This part hinges a wooden tripod leg to a metal head; we need 3,600 a year. The hinge axis is the datum. The head's knuckle is 26 mm wide with flat ends and a 5 mm radius, and a 4 mm stud passes through it. On each side a 9 mm spring washer under a nut presses your part inward with 60 N. That pressure must also give the hinge at least 40 N mm of drag, so the leg stays where it is put.

The leg is 26 mm wide and 14 mm thick, with 1 mm bevels on its long edges. Its top is 15 mm below the axis. On the inner face a sliding channel begins 37.5 mm below the axis and must stay open. The leg pushes up along its length with up to 54 N and folds inward by 17 degrees. At axis height, keep within 9 mm of the axis on the inboard side. It shows, so it should look tidy.

Leg and knuckle are both 26 mm wide, so a plain U of sheet fits both. I cut it by laser from 1 mm C260 brass, which folds well, and bend it at a 1 mm inner radius. The leg's 1 mm bevels clear the bends. The U wraps the outer face and both sides and ends at 37 mm, just above the channel.

Above the wood only the two sides continue, as ears with 4.1 mm holes. They are flat and thin enough for the washers to press them on the knuckle's ends. With a mean radius of 3.5 mm and a friction of 0.25, the drag is 2 x 60 x 3.5 x 0.25 = 105 N mm. The ears are rounded over the top and reach 7 mm inboard.

Two countersunk holes a side, at 20 and 29.5 mm, take 1.6 mm wood screws. Four screws share the 54 N, about 14 N each. The edges are tumbled, then the part is lacquered.

CAD program (CadQuery, mm):

```python
"""Leg cap."""

import cadquery as cq

KNUCKLE_R = 5
PIN_HOLE = 4.1
SHEET, BEND = 1, 1  # leg fittings: thickness and inner radius
LEG_W = 26
LEG_T = 14
LEG_TOP = 15
LEG_CAP_END, LEG_CAP_SCREWS = 37, (20, 29.5)
WOOD_HEAD = 3.2
WOOD_HOLE = 1.9


def leg_cap_side():
    back, front = -LEG_T / 2, LEG_T / 2 + SHEET
    return (
        cq.Workplane("XZ")
        .moveTo(back, KNUCKLE_R + back)
        .lineTo(back, -LEG_CAP_END)
        .lineTo(front, -LEG_CAP_END)
        .lineTo(front, -LEG_TOP)
        .lineTo(KNUCKLE_R, -LEG_TOP)
        .lineTo(KNUCKLE_R, 0)
        .tangentArcPoint((0, KNUCKLE_R), relative=False)
        .tangentArcPoint((back, KNUCKLE_R + back), relative=False)
        .close()
    )


leg = (
    cq.Workplane("XY", origin=(-LEG_T / 2, 0, 0))
    .box(2 * LEG_T, LEG_W, 2 * LEG_CAP_END)
    .edges("|Z")
    .fillet(BEND)
)

cap = (
    cq.Workplane("XY", origin=(-LEG_T / 2, 0, 0))
    .box(2 * (LEG_T + SHEET), LEG_W + 2 * SHEET, 2 * LEG_CAP_END)
    .edges("|Z")
    .fillet(BEND + SHEET)
    .cut(leg)
    .intersect(leg_cap_side().extrude(LEG_W, both=True))
    .cut(cq.Workplane("XZ").circle(PIN_HOLE / 2).extrude(LEG_W, both=True))
)

# countersunk screw holes, with local x down the leg
for side in (-1, 1):
    face = cq.Plane(origin=(0, side * (LEG_W / 2 + SHEET), 0), xDir=(0, 0, -1), normal=(0, side, 0))
    cap = (
        cap.copyWorkplane(cq.Workplane(face))
        .pushPoints([(s, 0) for s in LEG_CAP_SCREWS])
        .cskHole(WOOD_HOLE, WOOD_HEAD, 90, depth=SHEET)
    )

result = cap
```
